Background: a clear polycarbonate dome covers a hot water bath. The operator lifts it off by a handle at its top, often with wet or gloved fingers.

Requirements:
- Seat: a flat of about 46 × 40 mm at the crown of the dome. The dome must not be pierced there, as steam would escape.
- Load: the dome weighs 2.7 N, lifted straight up or slightly to one side.
- Fingers must hold it without touching the dome, which is heated from below by water at up to 99 °C.
- It should not hide the flask under the dome.
- Wiped with water.
- Volume: 1,500 a year.

Clear PC matches the dome, stands the heat and can be glued to it, so the crown stays unpierced. The part is injection moulded. The mould parts through the axis, because the grip overhangs, and a slide forms the hollow from below.

The grip is a 43 mm disc on a 28 mm neck. Fingers hook under an overhang of about 7.5 mm, some 27 mm above the dome, and the load cannot slip out of a wet hand.

A solid neck would sink and cool slowly, so it is cored 30 mm deep, which leaves the neck's wall 2.5 to 3 mm thick. The core tapers from 23 to 22 mm so that the slide draws.

The foot is a 34 mm flange, which fits on the 40 mm side of the flat. With the 23 mm hollow it leaves a glue ring 5.5 mm wide, about 490 mm². The dome's 2.7 N is nothing to that area.

The part in build123d (millimetres):

```python
"""Dome knob."""

from itertools import pairwise
from math import acos, hypot, sin, tan
from build123d import *

CUT = Mode.SUBTRACT


def rounded(points):
    """Corners (x, y, radius) become arcs (x, y, mid x, mid y)."""
    out = []
    for k, point in enumerate(points):
        if len(point) != 3:
            out.append(tuple(point))
            continue
        p, r = Vector(*point[:2]), point[2]
        u, v = ((Vector(*points[j % len(points)][:2]) - p).normalized() for j in (k - 1, k + 1))
        half = acos(u.dot(v)) / 2
        a, m, b = p + u * (r / tan(half)), p + (u + v).normalized() * (r / sin(half) - r), p + v * (r / tan(half))
        if not out or hypot(a.X - out[-1][0], a.Y - out[-1][1]) > 1e-6:
            out.append((a.X, a.Y))
        out.append((b.X, b.Y, m.X, m.Y))
    return out


def outline(points):
    points = rounded(points)
    return Face(Wire([Edge.make_three_point_arc(a[:2], b[2:], b[:2]) if len(b) == 4 else Edge.make_line(a[:2], b[:2])
                      for a, b in pairwise(points + [points[0][:2]]) if hypot(a[0] - b[0], a[1] - b[1]) > 1e-6]))


def turned(profile):
    with BuildPart() as body:
        with BuildSketch(Plane.XZ):
            add(outline(profile))
        revolve(axis=Axis.Z)
    return body.part


DOME_KNOB_CORE = [(0, 0), (11.5, 0), (11, 30, 2), (0, 30)]

with BuildPart() as knob:
    add(turned([(0, 0), (17, 0), (17, 2), (14, 4, 3), (14, 27, 5), (21.5, 28, 1.2), (21.5, 31, 1.2), (0, 33.2)]))
    add(turned(DOME_KNOB_CORE), mode=CUT)

result = knob.part
```
